When a draw-out breaker closes, a pin on its shaft has to lift an auxiliary switch's plunger in the cradle by 22 mm. Design the rod between them; 2,000 a year.

Measure down from the floor of the plunger's socket at rest, and forward from its axis.
- Socket: bore 5.05 mm, 8 mm deep, with a 2 mm cross hole from front to rear, 4 mm down.
- Lifting pin: 8 mm thick, lying crosswise. Its top ends 148 mm down, and its axis 11 mm forward with the breaker connected or 42.5 mm forward at test. It must work the switch in both.
- Guide: a 5.3 mm hole 70 mm down, and an upright slot 2.5 mm wide in a sheet 15.5 mm to the right, with end centres 80 and 103 mm down.
- A light spring hangs 38.8 mm forward, to carry the rod's weight.

Only the switch's own spring resists. Dry, indoors.

The lifting pin acts up to 42.5 mm in front of the plunger, so the rod is an L: 5 mm round S235, bent once, drilled and zinc plated. One bent rod does it without any joint.

The foot's underside rests 170 mm below the socket's floor. The pin's top ends at 148 mm, which gives the 22 mm lift. The foot reaches 52 mm forward, so at test 9.5 mm of it remain beyond the pin's axis. The bend has a 7.5 mm radius on its centreline.

A round rod could turn in its guide, and the foot would swing off the pin. A 2 mm hole 103 mm down therefore takes a cross pin that runs in the guide's slot; the slot allows 23 mm, 1 mm more than the lift. A second 2 mm hole, 4 mm below the top, pins the rod into the plunger. A 1.6 mm eye in the foot takes the spring's hook.

The model, in CadQuery:

```python
"""Switch rod. Its foot is long enough for the pole shaft's pin to lift it in CONNECTED and in TEST; its top slips into the plunger and is pinned.

The floor of the plunger's socket at rest is at (209, 62, 360); z points up, the front is toward -y and the right toward +x.
"""

import cadquery as cq

SHEET_T = 2.5
BEAM_Y = (22, 92)
SWITCH_ROD = (209, 62)
SWITCH_FOOT_Z = 192.5
SWITCH_STROKE, SWITCH_BOSS = 23, 383  # it changes over in the first 2, where the main contacts are more than half open
ROD_TOP, ROD_FOOT, ROD_BEND, ROD_EYE_Y, ROD_EYE_D = SWITCH_BOSS - SWITCH_STROKE, 52, 7.5, BEAM_Y[0] + SHEET_T / 2, 1.6
CROSS_PIN, CROSS_PIN_Z = (2, 20), 257
ROD_SOCKET = 8  # the depth of the socket in the switch's plunger, cross-drilled half way


def holes(plane, origin, d, centre):
    """A drill through the rod, 3 each way from the plane."""
    return cq.Workplane(plane, origin=origin).moveTo(*centre).circle(d / 2).extrude(3, both=True)


x, y = SWITCH_ROD
path = (
    cq.Workplane("YZ", origin=(x, 0, 0))
    .moveTo(y, ROD_TOP)
    .lineTo(y, SWITCH_FOOT_Z + ROD_BEND)
    .tangentArcPoint((y - ROD_BEND, SWITCH_FOOT_Z), relative=False)
    .lineTo(y - ROD_FOOT, SWITCH_FOOT_Z)
)
rod = (
    cq.Workplane("XY", origin=(x, y, ROD_TOP))
    .circle(5 / 2)
    .sweep(path)
    .cut(holes("YZ", (x, 0, 0), ROD_EYE_D, (ROD_EYE_Y, SWITCH_FOOT_Z)))
    .cut(holes("YZ", (x, 0, 0), CROSS_PIN[0], (y, CROSS_PIN_Z)))
    .cut(holes("XZ", (0, y, 0), CROSS_PIN[0], (x, ROD_TOP - ROD_SOCKET / 2)))
)

result = rod
```
